This arm carries one motor of a quadcopter and folds back by 141°, counter-clockwise from above. Origin on the fold axis, x along the open arm; the frame's shelf is at z = -0.2, a bridge at z = 14.2.

- Bearing: 9 x 20 x 6 mm, z = 5.8 to 11.8, inner ring fixed to the frame.
- Motor: base at (85.3, -7.2, 8.8), four M3 threads 3.2 mm deep on a 16 x 19 mm cross; its bell, 27.9 mm across, turns from 3.6 mm above the base up, and its shaft ends 0.4 mm below the base; 6 N thrust, and it runs warm.
- Leads: three of 1.8 mm, entering below the bearing at radii of 6.1 to 11.3 mm.
- Latch: tooth 3 mm wide, z = 2.2 to 9.2, tip at radius 12.4, at -68° when open and 151° when folded. The latch otherwise clears radius 14.5.
- Open stop: a radial face at 169°, above z = 9.2, radius 14.3 to 16.9.
- Folded stop: a wall along the arm, at y = 3.05 in axes that turn with it.

Fifty a year.

Warmth from the motor rules out PLA, so I print the arm in PETG, lying down, with strands along the beam.

The root has a 14 mm radius, which passes the latch and leaves 4 mm round the bearing. The bearing's seat is bored 0.08 mm tight, and a shoulder below carries the thrust into the ring. Under it a round room lets the leads in.

The beam is 14 x 14 mm, set 4 mm to one side so that its flank meets the wall when folded. It is a channel open below, 8 mm wide under a 2.5 mm roof, which saves weight and lets the leads in at the root. Nothing holds them in it: from the motor to the root they hang in a loop, up to 27 mm below the arm, since the fold winds some of their length round the pivot. That loop can snag in long grass. Where the channel begins, 6 N x 71 mm over 236 mm³ gives 1.8 MPa.

The motor's pad is 4.8 mm thick: an M3 x 8 screw then fills the 3.2 mm thread and stays clear of the windings. Two notches, 3.5 mm wide, take the latch's tooth. A lug above the latch, reaching 16.5 mm from the axis, meets the open stop.

The part in FreeCAD (millimetres):

```python
"""Front left arm, built from the brief's origin.

The constants place the motor, shelf, bearing, latch and stop in the craft's axes, in which the fold axis stands at (56, 32),
the arm's underside lies at z = 42.2 and the open arm points to 35 degrees.
"""

import FreeCAD as App
import Part
from FreeCAD import Vector
from math import cos, radians, sin

MOTOR_X, MOTOR_Y = 130, 75
PAD_D, PAD_T, PAD_Z = 28, 4.8, 46.2
MOTOR_Z = PAD_Z + PAD_T
MOTOR_HOLES = [(9.5, 45), (8, 135), (9.5, 225), (8, 315)]  # radius and angle: the 16 x 19 M3 cross of 22-size motors
BELL_D = 27.9
BELL_TOP = 16.7
BEARING_D = 20
PRESS = 0.08  # by which the bored seats of the front bearings are tight; a shoulder keeps each ring in
SEAT_R = (BEARING_D - PRESS) / 2
M3_HOLE = 3.4
FLANGE_D = 6.9
SHELF_Z = 42
BEAM, BEAM_EDGE, CHANNEL, ROOF = 14, 1.2, 8, 2.5
PIVOT_X, PIVOT_Y, ROOT_R = 56, 32, 14
FRONT_HEADING, FRONT_FOLD, BEAM_OFFSET, LEAD_SKEW = 35, 141, -4, 12
ARM_Z = SHELF_Z + 0.2
ARM_TOP = ARM_Z + BEAM
BEARING_Z = 48
LEAD_ROOM_R = 11.3
LEAD_ROOM_H = 4.6
STOP_R, STOP_SWEEP, STOP_ANGLE = 16.5, 14, 204
LATCH_ANGLE = -33
LATCH_Z = 44.4
LATCH_H = 7
TOOTH_W, TOOTH_DEPTH, NOTCH_PLAY, NOTCH_SHIFT = 3, 1.6, 0.25, 0.13  # the latch's tooth, the play round it in a notch, and the open notch's shift
LATCH_TOP = LATCH_Z + LATCH_H
Z_AXIS = Vector(0, 0, 1)


def polar(r, angle):
    return r * cos(radians(angle)), r * sin(radians(angle))


FRONT_ARM = App.Placement(Vector(PIVOT_X, PIVOT_Y, ARM_Z), App.Rotation(Z_AXIS, FRONT_HEADING))
FRONT_MOTOR = App.Placement(Vector(MOTOR_X, MOTOR_Y, MOTOR_Z), App.Rotation(Z_AXIS, FRONT_HEADING - LEAD_SKEW))
FRONT_PAD = FRONT_ARM.inverse() * FRONT_MOTOR


def chamfer_rims(shape, size):
    return shape.makeChamfer(size, [e for e in shape.Edges if isinstance(e.Curve, Part.Circle)])


def sector(inner, outer, start, sweep, height):
    ring = Part.makeCylinder(outer, height, Vector(0, 0, 0), Z_AXIS, sweep)
    ring = ring.cut(Part.makeCylinder(inner, height))
    return ring.rotated(Vector(0, 0, 0), Z_AXIS, start)


def beam(start, end, channel_start):
    """An arm's beam along x, standing on z = 0: a channel that is open below."""
    bar = Part.makeBox(end - start, BEAM, BEAM, Vector(start, -BEAM / 2, 0))
    bar = bar.makeFillet(BEAM_EDGE, [e for e in bar.Edges if e.BoundBox.XLength > 1])
    return bar.cut(Part.makeBox(end - channel_start, CHANNEL, BEAM - ROOF, Vector(channel_start, -CHANNEL / 2, 0)))


def motor_holes(hand):
    """The motor's 16 x 19 cross; hand is -1 for an arm that is then mirrored."""
    return [polar(r, hand * angle) for r, angle in MOTOR_HOLES]


def motor_pad(hand):
    """The motor stands on z = 0, and the beam comes from -x."""
    pad = chamfer_rims(Part.makeCylinder(PAD_D / 2, PAD_T, Vector(0, 0, -PAD_T)), 0.5)
    for x, y in motor_holes(hand):
        pad = pad.cut(Part.makeCylinder(M3_HOLE / 2, PAD_T + 2, Vector(x, y, -PAD_T - 1)))
    pad = pad.cut(Part.makeCylinder(4, PAD_T + 2, Vector(0, 0, -PAD_T - 1)))  # clears the shaft's end
    # the leads come down through its edge
    return pad.cut(Part.makeBox(5, CHANNEL - 1, PAD_T, Vector(-PAD_D / 2 - 2.5, -(CHANNEL - 1) / 2, -PAD_T)))


def motor_room(hand):
    """What the beam gives up to the motor above the pad, and to the screws below it."""
    room = Part.makeCylinder(BELL_D / 2 + 0.6, BELL_TOP)
    below = Vector(0, 0, -PAD_T - BEAM)
    parts = [
        Part.makeCylinder(PAD_D / 2 - 1, PAD_T, Vector(0, 0, -PAD_T)),
        # the channel's walls run out under the pad as gussets
        Part.makeCone(PAD_D / 2 + BEAM / 2, PAD_D / 2 - 1.2, BEAM, below),
    ]
    for x, y in motor_holes(hand):
        parts.append(Part.makeCylinder(FLANGE_D / 2 + 0.3, BEAM, below + Vector(x, y, 0)))
    return room.multiFuse(parts)


hand = 1

arm = chamfer_rims(Part.makeCylinder(ROOT_R, BEAM), 0.5)
arm = arm.fuse(beam(0, FRONT_PAD.Base.x - 9.5, ROOT_R).translated(Vector(0, BEAM_OFFSET, 0))).removeSplitter()
arm = arm.cut(motor_room(hand).transformed(FRONT_PAD.toMatrix()))
arm = arm.fuse(motor_pad(hand).transformed(FRONT_PAD.toMatrix())).removeSplitter()

# Seat of the 699 bearing over a round room for the leads
seat = BEARING_Z - ARM_Z
profile = [(0, 0), (LEAD_ROOM_R, 0), (LEAD_ROOM_R, LEAD_ROOM_H - 2.4), (LEAD_ROOM_R - 2.4, LEAD_ROOM_H), (LEAD_ROOM_R - 2.4, seat),
           (SEAT_R, seat), (SEAT_R, BEAM - 0.5), (SEAT_R + 0.5, BEAM), (0, BEAM), (0, 0)]
face = Part.Face(Part.makePolygon([Vector(x, 0, z) for x, z in profile]))
arm = arm.cut(face.revolve(Vector(0, 0, 0), Z_AXIS, 360))
arm = arm.cut(Part.makeBox(ROOT_R + 1, CHANNEL, LEAD_ROOM_H, Vector(0, BEAM_OFFSET - CHANNEL / 2, 0)))

# Notches for the latch, and the lug that stops the arm when it is open; the open notch lies close to the tooth on the folding side
notch_w = TOOTH_W + 2 * NOTCH_PLAY
for fold, shift in ((0, NOTCH_SHIFT), (FRONT_FOLD, 0)):
    notch = Part.makeBox(2 * TOOTH_DEPTH, notch_w, LATCH_TOP + 0.5 - ARM_Z,
                         Vector(ROOT_R - TOOTH_DEPTH - NOTCH_PLAY / 2, shift - notch_w / 2, 0))
    arm = arm.cut(notch.rotated(Vector(0, 0, 0), Z_AXIS, LATCH_ANGLE - FRONT_HEADING - fold))
lug = sector(ROOT_R - 1, STOP_R, STOP_ANGLE - FRONT_HEADING, STOP_SWEEP, ARM_TOP - LATCH_TOP - 1)
arm = arm.fuse(lug.translated(Vector(0, 0, LATCH_TOP + 0.5 - ARM_Z))).removeSplitter()

result = arm
Part.show(result)
```
